This is the visible cover of a desk clock's round foot, and 20,000 are needed a year. Heights are from the desk, on the foot's vertical axis. An 8 mm stem seats its shoulder on the shell at 17.5 mm, and its 6 mm stud passes down through it. A weight, 84 mm across and about 14 mm tall, is pulled up against the shell's underside by a nut on that stud. A card and a felt pad, both 98 mm across, fill the lowest 2.5 mm; the shell must hide the card's edge without touching the desk. The foot may be up to 115 mm across. A hand on the clock puts up to 2.3 N·m on the stem's foot. The surface should look like satin pewter and stand a damp cloth indoors.

The shell has to look solid while the weight behind it does the work, so thin sheet is enough. I draw it from 0.8 mm DC01 steel, buff it and plate it with satin nickel.

The top is flat, so that the stem's shoulder and the weight clamp the sheet between them. The skirt bulges gently on a 45 mm radius and widens all the way down to 103 mm, so the punch withdraws freely. The top edge has a 2.4 mm outside radius, which leaves 1.6 mm inside, two sheet thicknesses.

The rim ends 1.5 mm above the desk, level with the top of the felt, so only felt touches the desk. The opening is wide enough to take the 98 mm pad. A 6.2 mm hole passes the stud. The seat under the narrow shoulder is the most heavily loaded spot, so the nut's torque needs control.

CAD program (FreeCAD, mm):

```python
"""Base shell."""

import math

import FreeCAD as App
import Part
from FreeCAD import Vector

SHEET = 0.8  # thickness of the steel
BASE_R, BASE_TOP_R, BASE_TOP, BASE_SKIRT_R, BASE_EDGE_R = 51.5, 44, 17.5, 45, 2.4
FELT_T = 1.5
STUD_HOLE = 6.2

# centre of the skirt's arc, in the XZ plane
dx, dz = BASE_R - BASE_TOP_R, BASE_TOP - FELT_T
chord = math.hypot(dx, dz)
to_centre = math.sqrt(BASE_SKIRT_R**2 - (chord / 2) ** 2)
SKIRT_X = (BASE_R + BASE_TOP_R) / 2 - to_centre * dz / chord
SKIRT_Z = (BASE_TOP + FELT_T) / 2 - to_centre * dx / chord


def on_arc(x, z, radius, angle):
    return Vector(x + radius * math.cos(angle), 0, z + radius * math.sin(angle))


def base_form(inset=0):
    """The outside of the base shell, or with an inset its inside."""
    skirt_r = BASE_SKIRT_R - inset
    edge_r = BASE_EDGE_R - inset
    top = BASE_TOP - inset

    # the rounded edge touches the flat top and the skirt
    edge_z = top - edge_r
    edge_angle = math.asin((edge_z - SKIRT_Z) / (skirt_r - edge_r))
    edge_x = SKIRT_X + (skirt_r - edge_r) * math.cos(edge_angle)
    foot_angle = math.asin((FELT_T - SKIRT_Z) / skirt_r)

    bottom_centre = Vector(0, 0, FELT_T)
    top_centre = Vector(0, 0, top)
    edge_start = Vector(edge_x, 0, top)
    edge_mid = on_arc(edge_x, edge_z, edge_r, (edge_angle + math.pi / 2) / 2)
    skirt_start = on_arc(SKIRT_X, SKIRT_Z, skirt_r, edge_angle)
    skirt_mid = on_arc(SKIRT_X, SKIRT_Z, skirt_r, (edge_angle + foot_angle) / 2)
    foot = on_arc(SKIRT_X, SKIRT_Z, skirt_r, foot_angle)

    profile = Part.Wire(
        [
            Part.LineSegment(bottom_centre, top_centre).toShape(),
            Part.LineSegment(top_centre, edge_start).toShape(),
            Part.Arc(edge_start, edge_mid, skirt_start).toShape(),
            Part.Arc(skirt_start, skirt_mid, foot).toShape(),
            Part.LineSegment(foot, bottom_centre).toShape(),
        ]
    )
    return Part.Face(profile).revolve(Vector(0, 0, 0), Vector(0, 0, 1), 360)


stud_hole = Part.makeCylinder(STUD_HOLE / 2, 2 * BASE_TOP)

result = base_form().cut(base_form(SHEET)).cut(stud_hole)
Part.show(result)
```
